Wooden pallets must not slide on the painted steel arms of a crane's fork when it starts and stops. Each arm gets a covering for this.

- The arm's top is a steel channel, 159 mm wide and 1,120 mm long, with a tapered lip beyond each end. Its long edges are rounded to a 20 mm radius.
- Each arm carries 500 kg, resting on a pallet's deck boards over at least 800 mm of its length.
- The fork accelerates at about 0.4 m/s², and the wood may be dusty or oily.
- Every millimetre of height is lost from the pallet's pocket.
- The covering must have no hard fastener that could stand proud.
- It wears, and the warehouse's own fitters will renew it.
- Quantity: 240 a year.

Acceleration alone needs a friction coefficient of only 0.4 / 9.81 = 0.04, but bare paint with oil and dust on it leaves little in hand. A grained rubber sheet grips better, and NBR withstands the oil.

It is 1.5 mm thick, because height is scarce. Its width is the flat part of the channel, 159 − 2 x 20 = 119 mm. If it were wider, its edges would have to follow the rounding and would peel first. It runs the full 1,120 mm of the channel and leaves the lips bare. Over an 800 mm pallet the mean pressure is 4,905 / (119 x 800) = 0.05 MPa. The boards concentrate that, but it stays low for rubber.

A plain rectangle is cut from sheet, with 1 mm corners. It is bonded on, so nothing stands proud, and a fitter can scrape it off and glue down a new one.

CAD program (build123d, mm):

```python
"""Pad."""

from build123d import *

TOP_Y = 560
PAD_W, PAD_T = 119, 1.5


def both(values):
    """The places on both sides of the middle."""
    return sorted([-v for v in values] + list(values))


def outline(points, plane=Plane.XY, corner=0):
    with BuildSketch(plane, mode=Mode.PRIVATE) as sketch:
        Polygon(*points, align=None)
        if corner:
            fillet(sketch.vertices(), corner)
    return sketch.sketch


def prism(points, plane, start, end, mode=Mode.ADD, corner=0):
    extrude(outline(points, plane.offset(start), corner), amount=end - start, dir=plane.z_dir, mode=mode)


def oblong(u, v):
    return [(u[0], v[0]), (u[1], v[0]), (u[1], v[1]), (u[0], v[1])]


with BuildPart() as part:
    prism(oblong(both([PAD_W / 2]), both([TOP_Y])), Plane.XY, 0, PAD_T, corner=1)

result = part.part
```
